Output gear of the lift that folds a toy robot into a car. It also tells two switches when to stop the motor. Datum: hip axis at the gearbox's mid-plane; x left; angles from the rear, upward, in the robot pose. The gear turns +120 degrees to the car pose.

- Shaft: 5 mm hexagon; the corner at -75 degrees is milled to 2.3 mm from the axis.
- Pinion: glass-filled nylon, greased; 10 teeth, module 0.8, 20 degrees, shift +0.25, 20 mm away, x = -10.2 to -2.2; ratio 4 to 1.
- Case walls at x = ±14.5, bores 9.0.
- A worm wheel overlaps the gear from x = -1.6 on, and comes to 5.9 mm from the hip axis at 127 degrees. A clutch wheel, x = 3.6 to 7.6, comes to 6.35 mm from it at 177 degrees.
- Switch plungers at x = 11.5, at -70 and +70 degrees, 5.6 mm from the axis at rest. They trip at 0.7 mm and allow 2.1. Each trips about 6 degrees before its end.
- Hard stop in the case: x = -14.5 to -10.8, radius 7.5 to 18, its face 1.55 mm beyond the ray at -61.5 degrees, to be met 1.5 degrees past the robot pose.
- Torque 1.2 N m. 50,000 a year.

Gear, cam and stop must keep their angles to each other, so they are one moulding, in acetal for its low wear against the plungers. The pinion's glass fibres scour acetal, but slowly here: each tooth meets it once a fold, in grease.

The ratio gives 40 teeth. They lie from x = -10.3 to -2.3, which leaves 0.7 mm to the worm wheel. At 1.2 N m the tooth force is 1.2 / 0.016 = 75 N, about 30 MPa at the root of one tooth. Recesses on both sides leave a 2.5 mm web.

The hub fills the case to 0.2 mm at each side, and 8.8 mm journals run in its bores. On the hub, a lobe points to -60 degrees with its tip at 7.3 mm. Each plunger rides its flank 10 degrees off the tip, so one lobe serves both ends of the stroke.

A 3 mm thick lug in line with the lobe meets the hard stop. It joins hub, web and rim. The bore copies the milled corner, so the gear can't go on turned.

CAD program (FreeCAD, mm):

```python
"""Hip gear. Its hub carries the cam of both limit switches, and its web the lug of the hard stop.

The origin is the hip axis at the gearbox's mid-plane; z points left, x to the rear and y up, in the robot pose.
HIP and TAIL_PIN are places in the whole robot, (rearward, up), and only give the angle of the shaft's milled corner.
"""

import math
import FreeCAD as App
import Part
from FreeCAD import Vector

WALL = 1.6
DRAFT = 1.0
PIN_DRAFT = 0.6  # bosses, ribs and bores
HIP = (87, 138)
TAIL_PIN = (110, 52)
ORIGIN = Vector(0, 0, 0)
Z_AXIS = Vector(0, 0, 1)


def polar(radius, angle, z=0):
    return Vector(radius * math.cos(math.radians(angle)), radius * math.sin(math.radians(angle)), z)


def bearing(a, b):
    """The direction from a to b, in degrees."""
    return math.degrees(math.atan2(b[1] - a[1], b[0] - a[0]))


def lean(height, draft=DRAFT):
    return abs(height) * math.tan(math.radians(draft))


def polygon(points):
    return Part.makePolygon(points + [points[0]])


def spun(profile):
    """A profile of (r, height), turned about the z axis."""
    face = Part.Face(polygon([Vector(r, 0, z) for r, z in profile]))
    return face.revolve(ORIGIN, Z_AXIS, 360)


def teeth(count, module, start, end, shift=0):
    """Involute teeth of 20 degrees with their backlash; one tooth points along x."""
    pitch = module * count / 2
    base = pitch * math.cos(math.radians(20))
    tip = pitch + module * (1 + shift)
    root = pitch - module * (1.25 - shift)

    def involute(r):
        a = math.acos(min(base / r, 1))
        return math.tan(a) - a

    def half(r):
        thickness = math.pi / 2 + 2 * shift * math.tan(math.radians(20)) - BACKLASH
        return math.degrees(thickness / count + involute(pitch) - involute(r))

    low = max(base, root)
    flank = (low, (2 * low + tip) / 3, tip)
    edges = []
    for k in range(count):
        middle = k * 360 / count
        up = [polar(r, middle - half(r), start) for r in flank]
        down = [polar(r, middle + half(r), start) for r in reversed(flank)]
        foot_up = polar(root, middle - half(low), start)
        foot_down = polar(root, middle + half(low), start)
        next_foot = polar(root, middle + 360 / count - half(low), start)
        if low > root:
            edges.append(Part.LineSegment(foot_up, up[0]).toShape())
        edges.append(Part.Arc(*up).toShape())
        edges.append(Part.LineSegment(up[-1], down[0]).toShape())
        edges.append(Part.Arc(*down).toShape())
        if low > root:
            edges.append(Part.LineSegment(down[-1], foot_down).toShape())
        edges.append(Part.LineSegment(foot_down, next_foot).toShape())
    return Part.Face(Part.Wire(edges)).extrude(Vector(0, 0, end - start))


def ring(inner, outer, start, end, draft=PIN_DRAFT):
    """A ring between two radii that narrows from start to end."""
    slim = lean(end - start, draft)
    return spun([(inner, start), (outer, start), (outer - slim, end), (inner + slim, end)])


BACKLASH = 0.14  # taken off each tooth, in modules
SHIFT = 0.25  # on pinions, and off their wheels
LIMIT_T = 5.8
OUT_MODULE = 0.8
OUT_TEETH = (10, 40)
OUT_WIDTH = 8
CASE_HALF = 16.1
HIP_FLATS = 5
HIP_HUB_R = 5.4
MASTER_FLAT = 2.3
MASTER_ANGLE = bearing(HIP, TAIL_PIN)
LOBE_ANGLE = -60
LOBE_LIFT = 1.7
LIMIT_X = 8.6
STOP_LUG = 3


def hex_section(z, grow):
    """The bore's hexagon at height z, each side moved out by grow; its first corner is filled down to the master flat."""
    radius = (HIP_FLATS + 0.08 + 2 * grow) / math.sqrt(3)
    flat = MASTER_FLAT + 0.04 + grow
    half = (radius - flat) * math.sqrt(3)
    corners = [polar(radius, 60 * k, z) for k in range(1, 6)]
    return polygon([Vector(flat, -half, z), Vector(flat, half, z)] + corners)


def hip_bore(start, end):
    """A slip fit on hexagon bar, narrowest in its middle, with a lead-in at each end."""
    middle = (start + end) / 2
    wide = lean(middle - start, PIN_DRAFT)
    levels = [(start, wide + 0.45), (start + 0.5, wide), (middle, 0), (end - 0.5, wide), (end, wide + 0.45)]
    bore = Part.makeLoft([hex_section(z, grow) for z, grow in levels], True, True)
    return bore.rotated(ORIGIN, Z_AXIS, MASTER_ANGLE)


def lobe_section(z, grow):
    """The cam's outline at height z, drawn taut round the hub and the nose."""
    hub_r = HIP_HUB_R - 0.2 + grow
    nose_r = 1 + grow
    reach = HIP_HUB_R + 0.2 + LOBE_LIFT - 1
    nose = Vector(reach, 0, 0)
    a = math.degrees(math.acos((hub_r - nose_r) / reach))
    hub_low, hub_high = polar(hub_r, -a, z), polar(hub_r, a, z)
    nose_low, nose_high = nose + polar(nose_r, -a, z), nose + polar(nose_r, a, z)
    return Part.Wire([
        Part.LineSegment(hub_low, nose_low).toShape(),
        Part.Arc(nose_low, nose + polar(nose_r, 0, z), nose_high).toShape(),
        Part.LineSegment(nose_high, hub_high).toShape(),
        Part.Arc(hub_high, polar(hub_r, 180, z), hub_low).toShape(),
    ])


def lug_section(z, grow):
    x0, x1, y = 4 - grow, 13.4 + grow, STOP_LUG / 2 + grow
    return polygon([Vector(x0, -y, z), Vector(x1, -y, z), Vector(x1, y, z), Vector(x0, y, z)])


inside = CASE_HALF - WALL - 0.2

wheel = teeth(OUT_TEETH[1], OUT_MODULE, -2.3 - OUT_WIDTH, -2.3, -SHIFT)
wheel = wheel.cut(ring(HIP_HUB_R - 0.2, 13, -11.2, -7.7, DRAFT))
wheel = wheel.cut(ring(HIP_HUB_R - 0.4, 13, -2, -5.2, DRAFT))

# Both halves of the hub widen toward the web, and end in chamfered journals
hub = spun([
    (0, -CASE_HALF),
    (4.1, -CASE_HALF),
    (4.4, -CASE_HALF + 0.3),
    (4.4, -inside),
    (HIP_HUB_R, -inside),
    (HIP_HUB_R + lean(inside - 7, PIN_DRAFT), -7),
    (HIP_HUB_R - 0.2 + lean(inside + 7, PIN_DRAFT), -7),
    (HIP_HUB_R - 0.2, inside),
    (4.4, inside),
    (4.4, CASE_HALF - 0.3),
    (4.1, CASE_HALF),
    (0, CASE_HALF),
])

lobe_top = LIMIT_X + LIMIT_T / 2 + 1
lobe = Part.makeLoft([lobe_section(-7, lean(lobe_top + 7, 0.55)), lobe_section(lobe_top, 0)], True, True)
lobe = lobe.rotated(ORIGIN, Z_AXIS, LOBE_ANGLE)

lug_start = 0.2 - inside
lug = Part.makeLoft([lug_section(lug_start, 0), lug_section(-7, lean(-7 - lug_start, 0.55))], True, True)
lug = lug.rotated(ORIGIN, Z_AXIS, LOBE_ANGLE)

gear = wheel.fuse(hub).fuse(lobe).fuse(lug).removeSplitter()
gear = gear.cut(hip_bore(-CASE_HALF - 0.1, CASE_HALF + 0.1))

result = gear.removeSplitter()
Part.show(result)
```
